This is the rear wall of the box-shaped pedestal under a rock breaker boom, needed 40 times a year. Heights are from the plinth and widths from the centre line: the wall stands on a foot plate at 96 mm, between side walls whose inner faces are at ±285 mm, and ends under a cover at 815 mm. Two swing cylinders are fitted and removed through it; their axes lie at 480 mm, ±110 mm, and each carries a block 140 mm wide and 180 mm high. Pins 74 mm long, with 12 mm flags, go up into a shelf whose underside is at 347 mm, and need greasing. A 20 kg hatch, 530 × 440 mm and centred at 580 mm, closes the way in with four M10 bolts at ±245 mm, 405 and 755 mm up. Other walls carry the boom's moment; this one keeps the sides square, in dust and spray.

The wall has to be mostly opening and still hold the sides square. I cut it from 15 mm S355 plate, 570 × 719 mm, and weld it in; 15 mm also gives the M10 hatch bolts a full thread, so no nuts are needed inside.

The upper opening is 440 × 400 mm, from 380 to 780 mm up. The cylinders' blocks reach ±180 mm and down to 390 mm, so they pass with 40 mm at each side and 10 mm below. The hatch still laps the edge by 45 mm at the sides.

The lower opening, 360 × 200 mm, ends at 326 mm, just under the shelf, so a hand can bring the pins up from below and reach their nipples. A 54 mm band between the openings ties the two sides together. Corner radii of 30 and 50 mm keep the frame from cracking at its corners. All cut edges are broken by 0.5 mm for hands and paint.

The model, in build123d:

```python
"""Base rear."""

from typing import NamedTuple
from build123d import *

EDGE_BREAK = 0.5  # on the cut edges of the outer plates, for hands, hoses and paint
FOUNDATION_T = 30
ANCHOR_NUT_H = 26
FOOT_T = 40
FOOT_Z = FOUNDATION_T + ANCHOR_NUT_H
BOX_Z, BOX_TOP = FOOT_Z + FOOT_T, 830
BOX_HALF = 300
WALL_T = 15
COVER_T = 15
HATCH_Z = 580
HATCH_OPENING = (440, 400)
HATCH_BOLTS = [(a * 245, HATCH_Z + b * 175) for a in (-1, 1) for b in (-1, 1)]
COARSE = {6: 1, 8: 1.25, 10: 1.5, 12: 1.75, 16: 2, 20: 2.5, 24: 3, 30: 3.5}


def section(*points):
    """Half the section of a turned piece, as (diameter, z)."""
    with BuildSketch(Plane.XZ) as sketch:
        with BuildLine():
            Polyline([(d / 2, z) for d, z in points], close=True)
        make_face()
    return sketch.sketch


class Drilled(NamedTuple):
    """A drilled hole: depth to the drill's shoulder, and its thread if it has one."""
    at: tuple
    along: tuple
    d: float
    depth: float
    thread: float = 0
    pitch: float = 0
    threaded: float = 0


class Recess(Drilled):
    """A shallow, milled hole with a flat floor."""


def tapped(at, along, thread, threaded, pitch=None, depth=None):
    pitch = pitch or COARSE[thread]
    return Drilled(at, along, round(thread - pitch, 1), depth or threaded + 3 * pitch, thread, pitch, threaded)


def through(points, thickness, d=None, thread=None):
    """Holes down through a plate."""
    if thread:
        return [tapped((x, y, thickness), (0, 0, -1), thread, thickness + 2 * COARSE[thread]) for x, y in points]
    return [Drilled((x, y, thickness), (0, 0, -1), d, thickness + 1) for x, y in points]


def drill(holes):
    """Takes the holes out of the piece that is being built."""
    for hole in holes:
        mouth = [(hole.thread, 0), (hole.thread, hole.threaded), (hole.d, hole.threaded)] if hole.thread else [(hole.d, 0)]
        shape = section((0, 0), *mouth, (hole.d, hole.depth), (0, hole.depth + (0 if isinstance(hole, Recess) else 0.3 * hole.d)))
        revolve(Plane(hole.at, z_dir=hole.along).location * shape, Axis(hole.at, hole.along), mode=Mode.SUBTRACT)


def break_edges(plate):
    """Chamfers a plate's outline and openings on both faces."""
    chamfer(plate.faces().filter_by(Axis.Z).edges(), EDGE_BREAK)


SIDE_TOP = BOX_TOP - COVER_T
BOX_INNER = BOX_HALF - WALL_T
BASE_REAR_HOLES = through(HATCH_BOLTS, WALL_T, thread=10)

with BuildPart() as plate:
    with BuildSketch():
        with Locations((0, (BOX_Z + SIDE_TOP) / 2)):
            Rectangle(2 * BOX_INNER, SIDE_TOP - BOX_Z)
        with Locations((0, BOX_Z + 130)):
            RectangleRounded(360, 200, 50, mode=Mode.SUBTRACT)  # the lower trunnion pins are fitted and greased through it
        with Locations((0, HATCH_Z)):
            RectangleRounded(*HATCH_OPENING, 30, mode=Mode.SUBTRACT)
    extrude(amount=WALL_T)
    break_edges(plate)
    drill(BASE_REAR_HOLES)

result = plate.part
```
